The thin lower edge of a brush guard needs something firm behind it, and the guard needs tying to the machine's two end plates. That is one part, 200 a year, for an outdoor washing robot.

Take x outward from the machine's middle, y from mid-length, z from the glass. The guard's inner face is upright at x 278.5. Rivets of 3.2 mm come through it at z 59.5, y 0, ±270, ±455 and ±534. Screw heads of 7.6 mm, which must bear on the guard frame and not on this part, sit at the same height at y −361, −293, −221, −153, −81 and −13.

The end plates' inner faces are at y ±546, each with a 4 mm rivet at x 265, z 59.5. The brush behind reaches x 255 and ends at y ±500. If the robot drives into something, its tracks push with 190 N before they slip.

A strip with a tab folded in at each end does both jobs in one piece. I cut it by laser from 1.5 mm aluminium 5052 and anodise it.

The strip lies flat on the guard's inner face and is 17 mm high. That leaves 4 mm of metal above and below the 9 mm holes through which the screw heads pass. The rivet holes are 3.3 mm.

The tabs' outer faces are 1,092 mm apart, flush with the end plates. They reach in to x 256, which leaves 9 mm beyond the rivet's centre, and they stand well past the ends of the brush. Both folds have a 1.5 mm inner radius.

The tabs are worst off when the robot hits something with one end of the guard. If the tab there took the 190 N alone, its rivet would press with 190 / (4 × 1.5) = 32 MPa on the edge of its hole.

The part in CadQuery (millimetres):

```python
"""Backing strip. Backs the sheet's lower edge, and ties the guard to both end plates."""

import cadquery as cq

SKIN = 1.5
END_Y = 620
FRAME_Y = 546
RAIL_X = 283
RAIL_WALL = 2
RIB_PITCH = 270
GUARD = 1
RIVET_Z = 59.5
RIVET_HOLE = 3.3
RAIL_RIVETS = (-534, -455, -RIB_PITCH, 0, RIB_PITCH, 455, 534)
BACKING_HIGH = 17
BACKING_TAB_X = 256
TAB_RIVET_X = 265
BAR_X = RAIL_X - RAIL_WALL
BACKING_X = BAR_X - SKIN - GUARD
SENSOR_MIDDLE = -187
SENSOR_PITCH = 140
SENSOR_YS = [SENSOR_MIDDLE + k * SENSOR_PITCH for k in (-1, 0, 1)]
WEDGE_SCREWS = 68

# the 7.6 mm screw heads pass through the strip's 9 mm holes, and bear on the guard frame
BACKING_HOLES = [(RIVET_HOLE, y) for y in RAIL_RIVETS] + [
    (9, y + side * WEDGE_SCREWS / 2) for y in SENSOR_YS for side in (-1, 1)
]

line = [
    (BACKING_TAB_X, FRAME_Y),
    (BACKING_X, FRAME_Y),
    (BACKING_X, -FRAME_Y),
    (BACKING_TAB_X, -FRAME_Y),
    (BACKING_TAB_X, -FRAME_Y + SKIN),
    (BACKING_X - SKIN, -FRAME_Y + SKIN),
    (BACKING_X - SKIN, FRAME_Y - SKIN),
    (BACKING_TAB_X, FRAME_Y - SKIN),
]
strip = (
    cq.Workplane("XY", origin=(0, 0, RIVET_Z))
    .polyline(line)
    .close()
    .extrude(BACKING_HIGH / 2, both=True)
    .edges("|Z and >>X[-2]")
    .fillet(SKIN)
    .edges("|Z and >X")
    .fillet(2 * SKIN)
)
for d, y in BACKING_HOLES:
    strip = strip.cut(
        cq.Workplane("YZ", origin=(BACKING_X, y, RIVET_Z)).circle(d / 2).extrude(5, both=True)
    )
strip = strip.cut(
    cq.Workplane("XZ", origin=(TAB_RIVET_X, 0, RIVET_Z)).circle(4.1 / 2).extrude(END_Y, both=True)
)

result = strip
```
